The tensioning end of a linear module is an open aluminium section that needs closing against chips and fingers. Heights are from the module's base, widths from its middle.

- The end face is 80 mm wide and reaches from 1 to 81 mm. Its opening is 54 mm wide, from 5 to 76 mm, and widens to 74.7 mm between 31.6 and 50.4 mm.
- Four M3 threads at ±31 mm, heights 28.5 and 53.5 mm.
- Behind the face, two M5 tension screws at ±31.5 mm, height 41 mm, must be reached with a 4 mm key while the part stays on.
- Grooves in both sides, 4.8 mm deep, at 18 and 62.5 mm, stay open at the end so that clamps and switches slide in.
- Above 65 mm, notches outside ±28.5 mm hold screw heads that need a key.
- Two more M5 heads sit in 9 mm counterbores at ±33 mm, height 8.5 mm. They are tightened before the part goes on.
- No load but knocks. 3,000 a year.

A flat plate does the job, so I laser-cut it from 2 mm DC01 and powder-coat it black. At 2 mm, the M3 countersinks, 1.56 mm deep, still leave a rim, and the heads lie flush.

The outline follows what must stay open. It is 76 mm wide between 27 and 54 mm, to cover the wide part of the opening. Above and below, it steps in to 62 mm, clear of both side grooves. Toward the top it narrows to 50 mm, which frees the keys' way to the notched screws. That taper leaves a sliver of less than 0.4 mm uncovered at each upper corner of the opening. The two lower heads stay partly hidden: the plate reaches 31 mm, and a 4 mm key needs room from 30.7 mm. To turn those screws, take the cover off first.

Two 6 mm holes stand in front of the tension screws. They take a 4 mm key and are closed with standard push-in plugs.

The part in CadQuery (millimetres):

```python
"""End cover, lying flat: x from the module's middle, y up from its base, z out of the end face."""

import cadquery as cq

SINK_D, SINK_HOLE = 6.72, 3.6  # ISO 10642 M3
AXIS_Z = 41
COVER_T = 2
TENSION_Y = 31.5
END_COVER = [(31, 1.5), (31, 23), (38, 27), (38, 54), (31, 59), (31, 65), (25, 80)]
CORNER_R = 2
END_SCREW_Y, END_SCREW_PITCH, END_PLUG_D = 31, 25, 6
SIDES = (-1, 1)
END_SCREWS = [(s * END_SCREW_Y, AXIS_Z + k * END_SCREW_PITCH / 2) for k in SIDES for s in SIDES]


def both_sides(half):
    return half + [(-x, y) for x, y in reversed(half)]


cover = (
    cq.Workplane("XY")
    .polyline(both_sides(END_COVER))
    .close()
    .extrude(COVER_T)
    .edges("|Z")
    .fillet(CORNER_R)
    .faces(">Z")
    .workplane(origin=(0, 0, COVER_T))
    .pushPoints(END_SCREWS)
    .cskHole(SINK_HOLE, SINK_D, 90)
    .pushPoints([(s * TENSION_Y, AXIS_Z) for s in SIDES])  # a key reaches the tension screws here
    .hole(END_PLUG_D)
)

result = cover
```
